A gear motor tilts an underwater camera head through this worm, in a sealed, greased case. Forty a year. Positions run along the worm's axis from its point nearest the wheel's centre, positive away from the motor.

- Wheel: bronze, throated, 20 teeth, module 1.25, for a single-start right-hand worm; centre distance 20 mm.
- Torque at the wheel: 3.6 N m rated, 7 N m peak, both ways.
- The head must stay put with the motor off.
- Motor side: ball bearing 10 × 22 × 6 from −21 to −15, taking all thrust. Far side: ball bearing 5 × 11 × 5 from 12 to 17, free to slide on its journal.
- Motor shaft: 5 mm with a flat, its tip at −22, the motor's face at −36; access for an M3 set screw at −28.
- The case is bored to 19 mm round the thread.

The centre distance settles the pitch diameter: 2 × 20 − 25 = 15 mm. A single start then has a lead of 3.93 mm and a lead angle of 4.8°, shallow enough to lock in grease, so no brake is needed. The 17.5 mm tip clears the 19 mm bore, and the thread is 18 mm long.

At peak torque the wheel pushes along the worm with 7 / 0.0125 = 560 N. Toward the motor, a shoulder at −15 passes this to the larger bearing; the other way, the bearing's press fit on its 10.01 mm journal has to hold. The far journal is 4.99 mm, to slide in its bearing so that heat can't load the pair. The 6.6 mm shoulder behind it ends at 11.5, which leaves 0.5 mm free: at 12 it would stand hard against the small bearing's inner ring, and load that bearing with thrust and with any growth of the worm. The journal runs from 11.5 to 16.5.

Steel that slides on bronze needs a hard, smooth flank. The worm is turned from 16MnCr5, its thread cut with a 40° form tool, then case-hardened; after that the journals are ground and the thread is polished. The thread is 0.08 mm thin for backlash.

The motor shaft enters a 5 mm blind bore, with a radial M3 hole over its flat.

The part in CadQuery (millimetres):

```python
"""Worm."""

import math
import cadquery as cq

PRESS = 0.01
LEAD = 0.5
MODULE = 1.25
WORM_PITCH_D = 15
WORM_L = 18
BACKLASH = 0.08
WORM_LEAD = math.pi * MODULE
TILT_BEARING, WORM_BEARING, THRUST_BEARING = (10, 19, 5), (5, 11, 5), (10, 22, 6)  # 6800, 685, 6900
WORM_JOURNALS = (THRUST_BEARING[0] + PRESS, WORM_BEARING[0] - 0.01)
WORM_TOP = 12
WORM_FREE = 0.5  # gap between the worm's shoulder and the upper bearing
WORM_SEAT = -15
MOTOR_FACE = -36
MOTOR_SHAFT = 5
MOTOR_SHAFT_L = 14
WORM_SET_Z = -28
WORM_SOCKET = MOTOR_FACE + MOTOR_SHAFT_L + 2


def worm_section():
    """The lower bearing, on the motor's side, takes the thrust both ways; the shoulder ends clear of the upper bearing, in which its journal slides."""
    tip, root = WORM_PITCH_D / 2 + MODULE, WORM_PITCH_D / 2 - 1.25 * MODULE - 0.25
    low, high = [d / 2 for d in WORM_JOURNALS]
    foot, top, shoulder = MOTOR_FACE + 3, WORM_TOP + WORM_BEARING[2] - 0.5, WORM_BEARING[0] / 2 + 0.8
    return (
        cq.Workplane("XZ")
        .moveTo(MOTOR_SHAFT / 2, foot)
        .lineTo(low - LEAD, foot)
        .lineTo(low, foot + LEAD)
        .lineTo(low, WORM_SEAT)
        .lineTo(root, WORM_SEAT)
        .lineTo(root, -WORM_L / 2 - 0.5)
        .tangentArcPoint((0.5, 0.5))
        .lineTo(tip, -WORM_L / 2)
        .lineTo(tip, WORM_L / 2)
        .lineTo(shoulder + 0.5, WORM_L / 2)
        .tangentArcPoint((-0.5, 0.5))
        .lineTo(shoulder, WORM_TOP - WORM_FREE)
        .lineTo(high, WORM_TOP - WORM_FREE)
        .lineTo(high, top - 0.3)
        .lineTo(high - 0.3, top)
        .lineTo(0, top)
        .lineTo(0, WORM_SOCKET)
        .lineTo(MOTOR_SHAFT / 2, WORM_SOCKET)
        .close()
    )


def half(r):
    return WORM_LEAD / 4 + BACKLASH / 2 + (r - WORM_PITCH_D / 2) * flank


flank = math.tan(math.radians(20))
root, over = WORM_PITCH_D / 2 - 1.25 * MODULE, WORM_PITCH_D / 2 + 1.2 * MODULE
path = cq.Wire.makeHelix(WORM_LEAD, WORM_LEAD, WORM_PITCH_D / 2)
gap = (
    cq.Workplane("XZ")
    .polyline([(root, -half(root)), (over, -half(over)), (over, half(over)), (root, half(root))])
    .close()
    .sweep(cq.Workplane(obj=path), isFrenet=True)
)

worm = worm_section().revolve(360, (0, 0), (0, 1))
for turn in range(-4, 4):
    worm = worm.cut(gap.translate((0, 0, turn * WORM_LEAD)))

set_screw = cq.Workplane("YZ", origin=(0, 0, WORM_SET_Z)).circle(3 / 2).extrude(TILT_BEARING[0] / 2)
worm = worm.cut(set_screw)

result = worm
```
